Two upright side plates of a mower's track frame stand 164 mm apart and need a cover that ties them together against 4 kN of side load at the idler, and keeps mud off the recoil spring; 240 are needed a year. Measured from the idler's axis, the spring is 90 mm in diameter with its axis 25 mm higher, a 90 mm top roller sits 770 mm behind and 180 mm up, and the shorter plate ends 1,000 mm behind. The idler is 250 mm in diameter with a 28 mm rim on the centre line and can move back 44 mm, while the track's guide teeth pass round it at 103 mm radius, 16 to 36 mm off centre.

A single strip of 5 mm S355, laser cut and folded three times, fills the 164 mm gap and is welded to both plates along its length. That makes a box of the frame without separate cross members on top.

Its upper face lies 78 mm above the idler's axis, so the underside clears the spring by 3 mm. Behind the top roller it climbs, 37 mm clear of the roller, runs level and then turns down to close the rear.

The plates would splay most at the idler, so the strip doesn't stop short of it. It runs on to 15 mm ahead of the axis, with an open slot 40 mm wide for the rim. That leaves a 62 mm flange on each side. The slot starts 155 mm behind the axis, which still clears the rim when the idler is fully back. The guide teeth pass above the flanges.

CAD program (CadQuery, mm):

```python
"""Frame top. It runs on at each side of the idler, as a flange that keeps the side plates from splaying.
x points forward, y up, and z across the frame from its middle; the idler's axis is at x = 565, y = 180."""

import cadquery as cq

FRAME_W = 164
FRAME_TOP_T = 5
FRAME_TOP = [(580, 258), (-240, 258), (-290, 343), (-427, 343), (-427, 135)]
IDLER_SLOT_X = 410
IDLER_SLOT_W = 40
Z = cq.Vector(0, 0, 1)


def folded(points, t, r, width):
    """A folded sheet: one face follows the points, the metal lies to their left, r is the inside radius."""
    spots = [cq.Vector(*p) for p in points]
    ways = [(b - a).normalized() for a, b in zip(spots, spots[1:])]
    near, far, bends = [], [], []
    for spot, a, b in zip(spots, ways[:1] + ways, ways + ways[-1:]):
        other, turn = spot + Z.cross(a + b) * (t / (1 + a.dot(b))), a.cross(b).z
        near.append((spot.x, spot.y))
        far.append((other.x, other.y))
        if abs(turn) > 1e-9:
            radii = (r + t, r) if turn > 0 else (r, r + t)
            bends += [(near[-1], radii[0]), (far[-1], radii[1])]

    sheet = cq.Workplane("XY").polyline(near + far[::-1]).close().extrude(width / 2, both=True)
    for (x, y), radius in bends:
        sheet = sheet.edges("|Z").edges(cq.selectors.NearestToPointSelector((x, y, 0))).fillet(radius)
    return sheet


nose, top = FRAME_TOP[0]
slot = (
    cq.Workplane("XZ", origin=(nose, top, 0))
    .slot2D(2 * (nose - IDLER_SLOT_X), IDLER_SLOT_W)
    .extrude(FRAME_TOP_T)
)

result = folded(FRAME_TOP, FRAME_TOP_T, 8, FRAME_W).cut(slot)
```
